Inside a drone's dome, a stack of circuit boards needs one level that carries two radios and separates the voltage regulators below from the flight electronics above. Positions are from the stack's centre.

- M3 spacers, 5.5 mm across flats below and 6 mm above, clamp it on a 45 mm square.
- The radio receiver is 44 x 22 mm and the telemetry radio 42 x 22 mm. They sit at y = 39 and -39, long side along x, held by foam tape.
- The telemetry radio's aerial is on its own circuit board, so this level mustn't put metal under it.
- A hex key must pass straight down to bolts at (±8.2, ±55.1) and (±33.1, ±44.7), with 2.5 mm clear around each centre.
- Loads are the radios' 26 g, plus the boards above.
- 60 a year.

The telemetry aerial rules out aluminium, which would detune it. The plate is phenolic laminate, 1.5 mm thick: it insulates, stays stiff under the clamped spacers and can be cut on a CNC router in one setup with its four 3.2 mm holes. A laser would char its edges and drive phenol and formaldehyde out of the resin.

At 64 x 104 mm it reaches 2 mm beyond the radios' outer edges at y = ±50. The bolts at y = ±55.1 then keep 3.1 mm from the end edge.

The corners are the tight spot. A square corner would leave only 1.1 mm beside the bolts at (±33.1, ±44.7). A 16 mm radius opens that to 3.2 mm, and the receiver's own corner at (22, 50) still lies on the plate.

The model, in build123d:

```python
"""Shield plate."""

from build123d import *

THIN = 1.5
STACK_PITCH = 45
PCB_HOLE = 3.2
SHIELD = (64, 104)
CUT = Mode.SUBTRACT


def corners(x, y):
    return [(x, y), (-x, y), (-x, -y), (x, -y)]


STACK_HOLES = corners(STACK_PITCH / 2, STACK_PITCH / 2)


def holes(points, d):
    with BuildSketch(mode=Mode.PRIVATE) as sketch:
        with Locations(*points):
            Circle(d / 2)
    return sketch.sketch


size = SHIELD
thickness = THIN
radius = 16

with BuildPart() as board:
    with BuildSketch():
        RectangleRounded(*size, radius)
        add(holes(STACK_HOLES, PCB_HOLE), mode=CUT)
    extrude(amount=thickness)

result = board.part
```
